- Job: the end fitting of a tool rod on a small rover. The same piece must serve two tools, an instrument arm and a soil scoop.
- Datum: the rod's axis and end shoulder; x outward along the rod, y across it in the plane of swing, in mm.
- Rod: a spigot 4.97 in diameter and 7.5 long, with a 2 mm cross hole at x = 3.5, square to the plane of swing.
- Arm: a folding link hinges on an M3 screw at (3.8, 6.5). Its eye is 10 across, and the head of a second M3 screw at (8.5, 13.5) stops it. It carries 0.25 kg, 90 from the hinge.
- Scoop: bolts flat against one side with M3 screws in the same two places. If the drive stalls, its lip takes 39 N across the rod at x = 53.
- Both tools work in sand and dust.
- Four a year.

Since both tools use the same two screw places, one block with two M3 threads does for both and halves the set-ups and spares. I mill it from 6061-T6.

It is 12 mm long, 22.5 mm wide and 8 mm thick. The thickness leaves 1.5 mm of metal on each side of the rod's 5 mm bore, and the outline keeps at least 2 mm round each thread. The flat sides give the scoop its seat and the link its bearing face.

The threads are 8.4 mm apart. On the arm, the link's eye therefore turns past the stop's 5.5 mm head with 0.7 mm to spare. On the scoop, a stall makes 39 × 47 = 1.8 N m about the screws, or some 220 N on each, which M3 bears.

The rod's bore runs right through, so it can be reamed. The rod is bonded in and secured by a 2 mm spring pin.

The model, in OpenSCAD:

```openscad
// Tip block.

$fn = 96;

eps = 0.01;

LEAD = 0.3;  // lead-in chamfer
SMALL_PIN_D = 2;  // spring pin through the block and the rod's spigot
ROD_TIP_D = 5;
ROD_PIN = 3.5;
TIP_Y = [-5, 17.5];
TIP_L = 12;
TIP_T = 8;
TIP_R = 1.5;  // corner radius
TIP_HOLES = [[3.8, 6.5], [8.5, 13.5]];  // the carrier's hinge and stop, or the scoop's two screws

function size(span) = span[1] - span[0];

module profile() {
    difference() {
        translate([0, TIP_Y[0]])
            offset(r = TIP_R) offset(delta = -TIP_R)
                square([TIP_L, size(TIP_Y)]);
        for (p = TIP_HOLES)
            translate(p) circle(d = 3);  // M3
        translate([ROD_PIN, 0]) circle(d = SMALL_PIN_D);
    }
}

// Bore for the rod's spigot, along x, with its lead-in at x = 0
module rod_bore() {
    rotate([0, 90, 0]) {
        translate([0, 0, -eps])
            cylinder(d = ROD_TIP_D, h = TIP_L + 2 * eps);
        translate([0, 0, -eps])
            cylinder(r1 = ROD_TIP_D / 2 + LEAD + eps, r2 = ROD_TIP_D / 2 - eps, h = LEAD + 2 * eps);
    }
}

difference() {
    linear_extrude(TIP_T, center = true) profile();
    rod_bore();
}
```
